A flat lug, 20 mm thick, stands out from an upright back plate and holds the upper end of a cylinder's pin, 105 mm behind the plate; besides the cylinder's 29 kN in its own plane it can see some 6 kN up or down when the knife jerks, and it needs support against that. The support goes on top of the lug, where the pin's head, 48 mm across, must still lift out, and its middle plane lies 20 mm to one side of the pin's axis. The lug's root on the plate is 105 mm wide and begins 47 mm to that same side of the axis; from there the lug's edge runs aslant out to the pin. Mud and sawdust collect here; 60 a year.

Alone, the lug would bend flatwise at its root: 6,000 × 105 / (105 × 20² / 6) = 90 MPa, on top of the cylinder's load and right in the weld. As the pin stands 99.5 to the side of the root's middle, the lug would be twisted as well. A rib standing on edge takes that bending instead.

The brace is a triangle, 76 long at its foot and 70 up the back plate, cut from S355 of 12. It ends 29 in front of the pin's axis. Its nearest corner is then 32 from that axis, so the pin's head, with a radius of 24, passes with 8 to spare. Of the brace's foot, the outer 41 to 54 stand on the lug and are welded to it; the rest, next to the plate, hangs free beside the lug's slanting edge.

Both tips are cut off to 8 instead of running to a point, since a sharp tip would burn away in welding. The open triangle leaves no pocket where mud could stay. Laser cutting finishes it.

The model, in build123d:

```python
"""Lug brace, drawn lying flat: x runs toward the back plate, whose face is at x = -20, and y runs up from the lug's top at y = 464.
The pin's axis is at x = -125; z is the brace's thickness."""

from math import acos, asin, atan2, cos, degrees, hypot, radians, sin, tan
from typing import NamedTuple
from build123d import *

BACK_X = -20
GUSSET = 12
LOW_DECK_Z = 250
DECK = 20


class Lobe(NamedTuple):
    """A circle that an outline wraps round."""
    x: float
    y: float
    r: float


def polar(length, angle, about=(0, 0)):
    return (about[0] + length * cos(radians(angle)), about[1] + length * sin(radians(angle)))


def outline(corners):
    """A face through corners (x, y), rounded corners (x, y, r) and lobes."""
    if sum(a[0] * b[1] - a[1] * b[0] for a, b in zip(corners, corners[1:] + corners[:1])) < 0:
        corners = corners[::-1]
    lines = []
    for a, b in zip(corners, corners[1:] + corners[:1]):
        ra, rb = (c.r if isinstance(c, Lobe) else 0 for c in (a, b))
        way = degrees(atan2(b[1] - a[1], b[0] - a[0]) - asin((rb - ra) / hypot(b[0] - a[0], b[1] - a[1])))
        lines.append([Vector(polar(ra, way - 90, a)), Vector(polar(rb, way - 90, b)), Vector(polar(1, way))])
    edges = []
    for k, corner in enumerate(corners):
        before, after = lines[k - 1], lines[k]
        if len(corner) == 3:
            if not isinstance(corner, Lobe):
                back = corner[2] * tan(acos(before[2].dot(after[2])) / 2)
                before[1], after[0] = before[1] - before[2] * back, after[0] + after[2] * back
            edges.append(Edge.make_tangent_arc(before[1], before[2], after[0]))
    face = Face(Wire.combine(edges + [Edge.make_line(a, b) for a, b, _ in lines])[0])
    return face if face.normal_at().Z > 0 else -face


LONG_GRIP = 214
ANCHOR_LUG_Z = LOW_DECK_Z + LONG_GRIP - DECK

foot = ANCHOR_LUG_Z + DECK
with BuildPart() as brace:
    extrude(outline([(-96, foot), (BACK_X, foot), (BACK_X, foot + 70), (BACK_X - 8, foot + 70), (-96, foot + 8)]), GUSSET)

result = brace.part
```
